The rear half of the carrier's load surface is also the lid over its battery. One fitter lifts it off, so it may weigh 25 kg at most, with about 1 kg of that for two hand troughs. In mm: x from the centreline, y from the axle toward the rear.

It rests at height 393.65 on side rails (x 357 to 395), on cross tubes 38.1 wide at y 40 and 520, and on an end plate at y 645. Nothing may stand above 400. The side panels' lips end at x ±386, the front half ends at y 39.5, and the vehicle ends at 650. M8 threads wait at x ±305, y 90 and 580.

The troughs, 126 × 66, hang 34 below its underside at your hand openings. The battery fills y 170 to 390 up to height 364, with straps to 371.

All 500 kg may stand on this half. 60 a year.

One flat plate, laser-cut from 6.35 mm S235, fills the height between supports and surface exactly. Put the full 4,905 N on a line midway between the cross tubes, 480 mm apart: 589 N m on 5,175 mm³ is 114 MPa. In 4.76 mm plate it would be 202, too near yield.

It measures 770 × 609.5 mm. That leaves 1 mm to the side panels and to the front half, and the joint lies over a cross tube. The plate weighs about 23 kg, 24 with the troughs.

Four 9 mm holes are countersunk to 18 mm, so no screw head stands up under a load.

The hand slots are 90 × 26 mm at x ±235, y 465. At the plate's middle the troughs would hit the battery; here they fit between it and the rear cross tube, 42 mm from the battery and 3 mm from the tube. The price is that the grips are 120 mm off the plate's middle, so it tips when lifted.

The model, in CadQuery:

```python
"""Rear deck. z = 0 is the load surface, at height 400."""

import cadquery as cq

WIDTH = 800
LENGTH = 1300
REAR = LENGTH / 2
SIDES = (1, -1)  # left, right
SKIN = 1.9
SHEET = 3.04
PLATE = 6.35
TUBE_W = 38.1
CLEAR = {3: 3.4, 4: 4.5, 5: 5.5, 6: 6.6, 8: 9, 10: 11}  # clearance holes, ISO 273 medium
SEAM = 1
SIDE_X = WIDTH / 2 - SKIN - SHEET
CROSS_LENGTH = 2 * (SIDE_X - TUBE_W)
SPLIT_Y = 40
TAB_SCREW_IN = 52
TAB_Y = (-510, SPLIT_Y - 50, SPLIT_Y + 50, 580)
LIP = 14
DECK_W = WIDTH - 2 * (LIP + SEAM)
HAND_SLOT, HAND_SLOT_X, HAND_SLOT_Y = (90, 26), 235, (-140, 465)
COUNTERSINK = 18  # for ISO 10642 M8
DECK_SCREWS = [(s * (CROSS_LENGTH / 2 - TAB_SCREW_IN), y) for y in TAB_Y for s in SIDES]
HAND_SLOTS = [(s * HAND_SLOT_X, y) for y in HAND_SLOT_Y for s in SIDES]


def lid(start, end, slots, screws):
    """Half of the deck: 24 kg on four screws, which one person lifts off. The halves meet on a deck beam"""
    return (
        cq.Workplane("XY", origin=(0, start, -PLATE))
        .box(DECK_W, end - start, PLATE, centered=(True, False, False))
        .edges("|Z")
        .fillet(2)
        .faces(">Z")
        .workplane(origin=(0, 0, 0))
        .pushPoints(slots)
        .slot2D(*HAND_SLOT)
        .cutThruAll()
        .faces(">Z")
        .workplane(origin=(0, 0, 0))
        .pushPoints(screws)
        .cskHole(CLEAR[8], COUNTERSINK, 90)
    )


deck = lid(SPLIT_Y + SEAM / 2, REAR, HAND_SLOTS[2:], DECK_SCREWS[4:])  # over battery and fuses

result = deck
```
